- Carries three swinging blades under a robotic mower; 2,250 rpm, either way.
- Datum: the motor hub's flat seat, diameter 44, facing down; distances downward.
- Hub: a pilot of 16 mm reaches 3 below the seat. Three M4 screws come from below at radius 15, at 60, 180 and 300 degrees.
- Blades: pivots at radius 83, at 0, 120 and 240 degrees, on M4 shoulder screws that bear at 8. Each blade is 35 x 18 mm with its pivot 8.4 from one end; its upper face runs at 8.4.
- Each blade pulls outward with 13 N. Motor torque peaks at 0.5 N m. Stones strike it.
- Above, fixed ribs end 6 mm over the seat.
- Nothing but the blades should catch grass or a foot.
- Wet grass; 60,000 a year.

Stones decide the material: PA6-GF30 is tough and stiff, and weighs far less than steel. Spin hardly loads it. At the rim, 22 m/s gives a hoop stress below 1 MPa.

The disc is 190 mm across. A blade that folds back lies wholly under it, since its rear corners reach only radius 92. The underside is flat where the blades swing, so they can turn right round.

The plate is 3 mm thick and steps up by 5 mm at the centre, which sinks the hub screws' heads above the running face. A rim 8 mm high stiffens the edge and gives grass and shoes a smooth face. It ends level with the seat, 6 mm under the fixed ribs. Six ribs on top tie centre to rim.

Bosses of 10 mm at the pivots hold metal M4 inserts, because blades are changed often and threads in plastic would wear out. The bosses stand 3 mm higher than the rim, so the least gap under the fixed ribs is 3 mm.

The model, in FreeCAD:

```python
"""Cutting disc. Here z points up from the lawn, with the disc at its highest cut; the hub's seat lies at z = 89."""

import math
import FreeCAD as App
import Part
from FreeCAD import Vector

WALL = 3
FINE_DRAFT = 0.6
CUT_R = 110
CUT_HIGH = 80
BLADE_L = 35
BLADE_W = 18
BLADE_EYE = 8.4
PIVOT_R = round(math.sqrt(CUT_R ** 2 - (BLADE_W / 2) ** 2) - BLADE_L + BLADE_EYE)
DISC_D = 190
DISC_Z = CUT_HIGH + 1
DISC_SEAT_Z = 89
HUB_Z = 86


def tan(degrees):
    return math.tan(math.radians(degrees))


def polar(r, degrees):
    return r * math.cos(math.radians(degrees)), r * math.sin(math.radians(degrees))


DISC_SCREWS, PIVOTS = ([polar(r, start + 120 * k) for k in range(3)] for r, start in ((15, 60), (PIVOT_R, 0)))


def outline(corners):
    """A closed wire in the XZ plane through corners (x, z, radius)."""
    spots, bends = [Vector(c[0], 0, c[1]) for c in corners], []
    for k, (corner, p) in enumerate(zip(corners, spots)):
        if len(corner) < 3:
            bends.append((p,))
            continue
        r = corner[2]
        a = (p - spots[k - 1]).normalize()
        b = (spots[(k + 1) % len(spots)] - p).normalize()
        turn = a.getAngle(b)
        run = r * math.tan(turn / 2)
        bends.append((p - a * run, p + (b - a).normalize() * (r / math.cos(turn / 2) - r), p + b * run))
    edges = []
    for bend, following in zip(bends, [*bends[1:], bends[0]]):
        if len(bend) > 1:
            edges.append(Part.Arc(*bend).toShape())
        edges.append(Part.LineSegment(bend[-1], following[0]).toShape())
    return Part.Wire(edges)


def along(corners, y0, y1):
    """A front profile (x, z, radius), drawn along y."""
    face = Part.Face(outline(corners)).translated(Vector(0, y0, 0))
    return face.extrude(Vector(0, y1 - y0, 0))


def peg(at, z0, z1, d):
    """A round boss or hole at (x, y), d across at z0, that narrows toward z1."""
    return Part.makeCone(d / 2, d / 2 - (z1 - z0) * tan(FINE_DRAFT), z1 - z0, Vector(*at, z0))


def rod(at, z0, z1, d):
    return Part.makeCylinder(d / 2, z1 - z0, Vector(*at, z0))


def rib(x0, x1, z0, z1, t=1.8):
    """A rib along x from x0 to x1, t thick at its root z0."""
    wires = []
    for z, inset in ((z0, 0), (z1, (z1 - z0) * tan(FINE_DRAFT))):
        a, b, y = x0 + inset, x1 - inset, t / 2 - inset
        wires.append(Part.makePolygon([Vector(a, -y, z), Vector(b, -y, z), Vector(b, y, z), Vector(a, y, z), Vector(a, -y, z)]))
    return Part.makeLoft(wires, True, True)


def turned(profile):
    """A profile (radius, z, corner radius) revolved about the z axis."""
    return Part.Face(outline(profile)).revolve(Vector(0, 0, 0), Vector(0, 0, 1), 360)


def round_about(shape, count, start=0):
    return [shape.rotated(Vector(0, 0, 0), Vector(0, 0, 1), start + 360 * k / count) for k in range(count)]


HUB_PILOT_D = 16

r, bore = DISC_D / 2, HUB_PILOT_D / 2 + 0.1
disc = turned([
    (bore + 0.05, HUB_Z),
    (30, HUB_Z, 10),
    (50, DISC_Z, 10),
    (r - 0.2, DISC_Z, 2),
    (r, DISC_Z + 8),
    (r - 2.4, DISC_Z + 8),
    (r - 2.7, DISC_Z + WALL, 1),
    (50.4, DISC_Z + WALL, 7),
    (30.4, DISC_SEAT_Z, 13),
    (bore, DISC_SEAT_Z),
])

bosses = [peg(at, DISC_Z + 1, DISC_Z + 11, 10.2) for at in PIVOTS]
disc_rib = rib(32, r - 1.5, DISC_Z + 1, DISC_Z + 7, 2).cut(
    along([(0, DISC_Z), (57, DISC_Z), (31, HUB_Z + 1), (0, HUB_Z + 1)], -5, 5))
disc = disc.multiFuse(bosses + round_about(disc_rib, 6, 30)).removeSplitter()

holes = [rod(at, DISC_Z - 1, DISC_Z + 9, 5) for at in PIVOTS]
holes += [peg(at, HUB_Z - 1, DISC_SEAT_Z + 1, 4.5) for at in DISC_SCREWS]
disc = disc.cut(holes)

result = disc
Part.show(result)
```
